Four cables of 6 to 10 mm loop into the rear of a robot's upper arm and run on through a tube that turns up to 300° each way. We want a cap that leads them in and covers the tube's end.

Datum: the flat rear face of the aluminium gear cover, where the cap sits. The cover has a 126 mm bore and four M5 threads on a 190 mm circle. Inside that bore the turning tube ends 11 mm below the face; the cap must not touch it. The cables are held by a split rubber grommet, 54 mm across and 18 long, which the cap has to grip. Expect oil mist, hose water, and cables that rub at the entry. The quantity is 300 a year.

Since cables may rub on the entry, I want a smooth plastic that oil and water leave alone: acetal. An injection mould would not pay for 300 a year, and every surface is round, so the cap is turned from black bar and drilled.

A spigot of 125.8 mm centres it in the cover. It is 6 mm deep, which leaves 5 mm to the turning tube. The flange is 206 mm across and 6 mm thick, with room for the M5 heads outside the raised middle. Left bare, it would let hose water in: the spigot has 0.2 mm of play, and four screws 134 mm apart don't press a bare plastic flange tight. Sealant is no sure cure: anaerobic sealant doesn't set reliably against acetal, and silicone hardly sticks to it. An O-ring of 155 x 3 mm therefore lies in a groove in the flange's face, between the bore and the screws. It is of FKM, which stands the oil. The groove is 2.5 mm deep and squeezes the ring by 0.5 mm, or 17%. At about 2 N per mm, its 500 mm take 1,000 N, or 250 N a screw. Under that load the thick middle bends by some 0.1 mm at most between the screws, so the ring stays squeezed all round. The groove's inner wall is 156 mm across and stretches the ring a little, which holds it in place while the cap goes on.

That middle stands 21 mm high, so that with the spigot the bore is 27 mm long and holds the whole grommet. At 52 mm the bore squeezes the grommet by 2 mm on the diameter, which grips it and closes it on the cables. The bore's outer edge has a 3 mm chamfer and its inner edge 2 mm, so no sharp corner faces a cable.

The part in OpenSCAD (millimetres):

```openscad
// Black cap.

$fn = 360;

eps = 0.01;

GROOVE_DEEP = 2.5;  // squeezes the O-ring's 3 mm cord by 17 %
GROOVE_WIDE = 3.8;
RING_SEAT = 78;  // radius of the groove's inner wall, over which the O-ring of 155 x 3 is stretched

// corners (r, z) or (r, z, chamfer)
BLACK_CAP = [
    [26, 21, 3], [26, -6, 2], [62.9, -6, 1], [62.9, 0],
    [RING_SEAT, 0], [RING_SEAT, GROOVE_DEEP],
    [RING_SEAT + GROOVE_WIDE, GROOVE_DEEP], [RING_SEAT + GROOVE_WIDE, 0],
    [103, 0], [103, 6, 1], [86, 6], [84, 17], [78, 21]
];

// M5 socket screws
screw_clearance = 5.5;
screw_grip = 6;
screw_ring = 95;  // radius
screw_count = 4;
screw_start = 45;

// The points of a turned profile whose corners are (r, z) or (r, z, chamfer).
function chamfered(profile) =
    let (n = len(profile))
    [for (k = [0 : n - 1])
        let (corner = profile[k], p = [corner[0], corner[1]])
        each len(corner) == 2
            ? [p]
            : [for (other = [profile[(k + n - 1) % n], profile[(k + 1) % n]])
                let (o = [other[0], other[1]])
                p + (o - p) * corner[2] / norm(o - p)]];

// A screw set's clearance holes in a turned piece.
module round_holes() {
    for (k = [0 : screw_count - 1])
        rotate([0, 0, screw_start + 360 * k / screw_count])
            translate([screw_ring, 0, -eps])
                cylinder(d = screw_clearance, h = screw_grip + 2 * eps, $fn = 96);
}

difference() {
    rotate_extrude()
        polygon(chamfered(BLACK_CAP));
    round_holes();
}
```
